A gearbox hangs from this flange, which also carries its output bearings. The datum is the face that bolts to the machine, with forward positive. The machine offers a 60 mm register and four M6 screws on a 70 mm circle. Two 6005 bearings, 47 mm outside, sit from -23.8 to -11.8 mm and from -10 to 2 mm. Behind, at -15 mm, stands the end of a ring gear, 80 mm outside and 58 mm in bore; four M4 screws on a 69 mm circle reach 8 mm out of it, and a 4 mm dowel on that circle fixes the angle. The shaft puts 750 N radially, 20.5 mm ahead of the datum, and 1,000 N axially on the bearings, while the gearbox's reaction torque is up to 30 Nm. Grease must not leak past the joint. Build rate: 2,000 a year.

The bore and both registers are concentric, so the part is turned from 6061-T6, which is light and stiff enough at these wall thicknesses.

- One 47 mm bore runs right through, so both bearings share a single cut and a single axis.
- Thrust in both directions goes to one circlip between the bearings. Its 49.5 mm groove offers 190 mm² of shoulder, so 1,000 N presses with about 5 MPa.
- The 59.98 mm pilot stands 3 mm proud of the mounting face. The 57.98 mm spigot enters the ring gear by 9 mm and has an O-ring groove.
- The 15 mm thick flange takes M6 threads 10 mm deep from the front and M4 threads 9.5 mm deep from the rear. The two patterns are turned 22.5 degrees apart, so the holes never meet.
- The dowel is pressed into a 3.98 mm hole beside them.

The part in CadQuery (millimetres):

```python
"""Output flange. z = 0 is the rear end of the spigot and +z points forward; the brief's datum, the mounting face, is at z = 24."""

import math
import cadquery as cq

PIN_GRIP = 0.02
REGISTER_PLAY = 0.02
EDGE, LEAD = 0.3, 0.5  # broken edge, lead-in
PITCH = {2.5: 0.45, 3: 0.5, 4: 0.7, 5: 0.8, 6: 1}
CORE = {2.5: 2.05, 3: 2.5, 4: 3.3, 5: 4.2, 6: 5}
BEARING = {6000: (10, 26, 8), 6004: (20, 42, 12), 6005: (25, 47, 12), 6202: (15, 35, 11), 6204: (20, 47, 14), 6804: (20, 32, 7)}
BORE_CLIP = {42: (44.5, 1.75, 4.1, 5.9), 47: (49.5, 1.75, 4.4, 6.4)}  # DIN 472
CLIP_PLAY = 0.1  # of the circlip in its groove, half on each side
GLAND_W = 2
GLAND_DEPTH = 1.15
DOWEL_D = 4
BOX_OUT_S = 44
REGISTER_D = 58
GEAR_D, RING_L, OUT_FLANGE_T = 80, 42, 15
OUT_PILOT_D, OUT_PILOT_H, OUT_PCD, OUT_TAP = 60, 3, 70, 10  # output face of a size 80 planetary gearbox
FLANGE_S = BOX_OUT_S + RING_L
FACE_S = FLANGE_S + OUT_FLANGE_T
RING_PCD = 69
RING_SCREW_AT = 22.5
RING_DOWEL_AT = 67.5
RING_TAP = 9.5
RING_DOWEL_L = 12
FLANGE_SPIGOT_L = 9
OUT_BEARING_S = FACE_S + OUT_PILOT_H - 1 - BEARING[6005][2]
MID_CLIP_S = OUT_BEARING_S - BORE_CLIP[47][1]
OUT_GLAND_Z = 3


def polar(r, angle):
    return r * math.cos(math.radians(angle)), r * math.sin(math.radians(angle))


OUT_FLANGE_S = FLANGE_S - FLANGE_SPIGOT_L
MOUNTING_Z = FLANGE_SPIGOT_L + OUT_FLANGE_T

# spigot, flange and pilot
spigot = cq.Workplane("XY").circle((REGISTER_D - REGISTER_PLAY) / 2).extrude(FLANGE_SPIGOT_L).faces("<Z").edges().chamfer(LEAD)
disc = cq.Workplane("XY", origin=(0, 0, FLANGE_SPIGOT_L)).circle(GEAR_D / 2).extrude(OUT_FLANGE_T).edges("%CIRCLE").chamfer(LEAD)
pilot = cq.Workplane("XY", origin=(0, 0, MOUNTING_Z)).circle((OUT_PILOT_D - 0.02) / 2).extrude(OUT_PILOT_H).faces(">Z").edges().chamfer(LEAD)
flange = spigot.union(disc).union(pilot)

# bearing bore, with a lead-in at both ends
flange = flange.faces(">Z").workplane(origin=(0, 0, 0)).hole(47)
flange = flange.edges(cq.selectors.RadiusNthSelector(0)).chamfer(LEAD)

# circlip groove and O-ring gland
groove, clip_t = BORE_CLIP[47][:2]
clip_z = MID_CLIP_S - OUT_FLANGE_S - CLIP_PLAY / 2
flange = flange.cut(cq.Workplane("XY", origin=(0, 0, clip_z)).circle(groove / 2).extrude(clip_t + CLIP_PLAY))
flange = flange.cut(
    cq.Workplane("XY", origin=(0, 0, OUT_GLAND_Z)).circle(REGISTER_D / 2).circle(REGISTER_D / 2 - GLAND_DEPTH).extrude(GLAND_W)
)

# M6 threads in the mounting face, drilled 3 pitches deeper
flange = (
    flange.copyWorkplane(cq.Workplane("XY", origin=(0, 0, MOUNTING_Z)))
    .polarArray(OUT_PCD / 2, 45, 360, 4)
    .cskHole(6, 6 + 2 * EDGE, 90, depth=OUT_TAP)
    .polarArray(OUT_PCD / 2, 45, 360, 4)
    .hole(CORE[6], OUT_TAP + 3 * PITCH[6])
)

# M4 threads and the dowel hole in the rear face; seen from behind, the angles run the other way
rear = cq.Plane(origin=(0, 0, FLANGE_SPIGOT_L), xDir=(1, 0, 0), normal=(0, 0, -1))
flange = (
    flange.copyWorkplane(cq.Workplane(rear))
    .polarArray(RING_PCD / 2, -RING_SCREW_AT, 360, 4)
    .hole(4, RING_TAP)
    .polarArray(RING_PCD / 2, -RING_SCREW_AT, 360, 4)
    .hole(CORE[4], RING_TAP + 3 * PITCH[4])
    .pushPoints([polar(RING_PCD / 2, -RING_DOWEL_AT)])
    .cskHole(DOWEL_D - PIN_GRIP, DOWEL_D + 2 * EDGE, 90, depth=RING_DOWEL_L / 2 + 0.5)
)

result = flange
```
